- Carries the magnetic field through the rotor of a two-pole induction motor and holds its cage. The field turns at 18,000 rpm, the rotor a few per cent slower.
- Stator around it: 40 mm bore, 116 mm long, 24 teeth each 2 mm wide. The air gap is 0.35 mm all round.
- Shaft: solid steel, 21.04 mm at the seat, with a 25 mm shoulder at the front end. The core must pass 2.4 N·m to it by grip alone.
- Cage: aluminium, die-cast through the core. A ring at each end, 26.5 mm inside and 39 mm outside, joins the bars. No metal may run into the air gap.
- Half a pole's flux needs 7.6 mm of steel behind the teeth.
- Torque should be even, without a jerk at each stator slot.
- 3,000 a year.

A changing field calls for thin sheets, so the core is stamped from 0.35 mm electrical steel, stacked to 116 mm and ground inside and out. The outside is 39.3 mm, for the 0.35 mm gap. The 21 mm bore is 0.04 mm tight on the shaft.

There are 18 slots between parallel teeth 2.7 mm wide. Together the teeth measure 18 × 2.7 = 48.6 mm, which matches the stator's 24 × 2 = 48 mm.

The slots lie between 28 and 38 mm diameter, so each opens fully into the end rings. A bridge of 0.63 mm closes them toward the air gap and keeps the molten aluminium in. That is still more than one and a half sheets, so it can be stamped.

Only 3.5 mm of core is left under the slots, less than the 7.6 mm needed. The solid shaft carries the rest of the flux.

The stack is twisted by 15° over its length. That is one stator slot, so each bar passes a slot gradually.

CAD program (build123d, mm):

```python
"""Rotor core."""

from math import cos, radians, tan
from build123d import *

CORE_L = 116
STATOR_BORE = 40
AIR_GAP = 0.35
SLOTS = 24
ROTOR_D, ROTOR_BORE = STATOR_BORE - 2 * AIR_GAP, 21
BARS, ROTOR_TOOTH, BAR_FOOT, BAR_TOP, BAR_R, SKEW = 18, 2.7, 14, 19, 1, 360 / SLOTS


def between_teeth(count, tooth, inner, outer):
    """The corners of a slot between parallel teeth."""
    half = radians(180 / count)
    side = [(x, x * tan(half) - tooth / 2 / cos(half)) for x in (outer, inner)]
    return side + [(x, -y) for x, y in side[::-1]]


def skewed_bar():
    with BuildSketch() as bar:
        Polygon(*between_teeth(BARS, ROTOR_TOOTH, BAR_FOOT, BAR_TOP), align=None)
        fillet(bar.vertices(), BAR_R)
    return Solid.extrude_linear_with_rotation(bar.face(), (0, 0, 0), (0, 0, CORE_L), SKEW)


stock = 0

with BuildPart() as core:
    with BuildSketch():
        Circle(ROTOR_D / 2 + stock)
        Circle(ROTOR_BORE / 2 - stock, mode=Mode.SUBTRACT)
    extrude(amount=CORE_L)
    with PolarLocations(0, BARS):
        add(skewed_bar(), mode=Mode.SUBTRACT)

result = core.part
```
